This is the base of a probe head that stands on the machine's table and reaches over a nest. All positions are in mm outward from the nest's centre, then sideways from the centre line.

An upright 200 wide and 20 thick stands with its middle at 153. Its lower edge has M8 threads at ±55 and 6 mm dowels at ±80. Two 15 mm ribs behind it, at ±88, run from 163 to 228, each with an M6 thread at 200.

The table offers M8 threads at 180 and 212, ±58, and 6 mm dowels at 196, ±34. A cable comes up at (196, 0) through a grommet with a 36 mm collar.

If the head hits an obstacle, it is pushed up with 345 N at the nest's centre. It must return to the same place after removal. 20 a year.

Screws enter this base from both sides: from above into the table, and from below into the upright and ribs. A 20 mm plate of 6061 allows that. An M8 head sinks 8.5 mm and still has 11.5 mm under it.

The plate is 200 wide and runs from 143 to 228, just under the upright and ribs. An upward push of 345 N tips it about its outer edge with 345 × 0.228 = 79 N m. The two inner table screws then take about 740 N each, which is little for M8.

For the upright and for the table, one dowel sits in a round hole and the other in a slot that points at the first. The slot allows 1 mm of spacing error each way and still stops rotation. All these holes and slots are milled in one set-up, so upright and table stay true to each other. A 38 mm hole clears the grommet's collar. The plate is anodised, with its fits masked.

The part in CadQuery (millimetres):

```python
"""Head foot."""

import cadquery as cq


def grid(xs, ys):
    return [(x, y) for x in xs for y in ys]


def both(size):
    return (-size, size)


CLEAR = {3: 3.4, 4: 4.5, 5: 5.5, 6: 6.6, 8: 9, 10: 11}  # ISO 273 medium
COUNTERBORE = {3: 6.5, 4: 8, 5: 10, 6: 11, 8: 15}
SINK = {m: m + 0.5 for m in COUNTERBORE}
DOWEL = 6
DOWEL_DEPTH = 12
DOWEL_FLOAT = 1  # each way in a slot of H7 width, where the second dowel of a pair only keeps the piece from turning
CABLE_HOLE = 32
FOOT_T = 20
HEAD_W = 200
HEAD_X = 143
UPRIGHT_T = 20
HEAD_FOOT_X = 228
HEAD_GUSSET_Y = 88
HEAD_GUSSET_FOOT_SCREW = 200
UPRIGHT_SCREWS, UPRIGHT_DOWELS = (grid([HEAD_X + UPRIGHT_T / 2], both(y)) for y in (55, 80))
HEAD_FOOT_SCREWS, HEAD_DOWELS, HEAD_CABLE_AT = grid((180, 212), both(58)), grid([196], both(34)), (196, 0)

HEAD_FOOT_UNDER = {8: UPRIGHT_SCREWS, 6: grid([HEAD_GUSSET_FOOT_SCREW], both(HEAD_GUSSET_Y))}


def make_head_foot():
    slot_length = 2 * DOWEL_FLOAT + DOWEL
    foot = (
        cq.Workplane("XY", origin=(HEAD_X, -HEAD_W / 2, 0))
        .box(HEAD_FOOT_X - HEAD_X, HEAD_W, FOOT_T, centered=False)
        .faces(">Z")
        .workplane(origin=(0, 0, 0))
        .pushPoints(HEAD_FOOT_SCREWS)
        .cboreHole(CLEAR[8], COUNTERBORE[8], SINK[8])
        # a hole for the first dowel of each pair, and a slot that points at it for the second
        .pushPoints([HEAD_DOWELS[0], UPRIGHT_DOWELS[0]])
        .hole(DOWEL)
        .pushPoints([HEAD_DOWELS[1]])
        .slot2D(slot_length, DOWEL, 90)
        .cutThruAll()
        .pushPoints([UPRIGHT_DOWELS[1]])
        .slot2D(slot_length, DOWEL, 90)
        .cutBlind(-(DOWEL_DEPTH + 1))
        .pushPoints([HEAD_CABLE_AT])
        .hole(CABLE_HOLE + 6)  # clears the table's grommet
    )
    for m, points in HEAD_FOOT_UNDER.items():
        foot = (
            foot.faces("<Z")
            .workplane(origin=(0, 0, 0))
            .pushPoints(points)
            .cboreHole(CLEAR[m], COUNTERBORE[m], SINK[m])
        )
    return foot


result = make_head_foot()
```
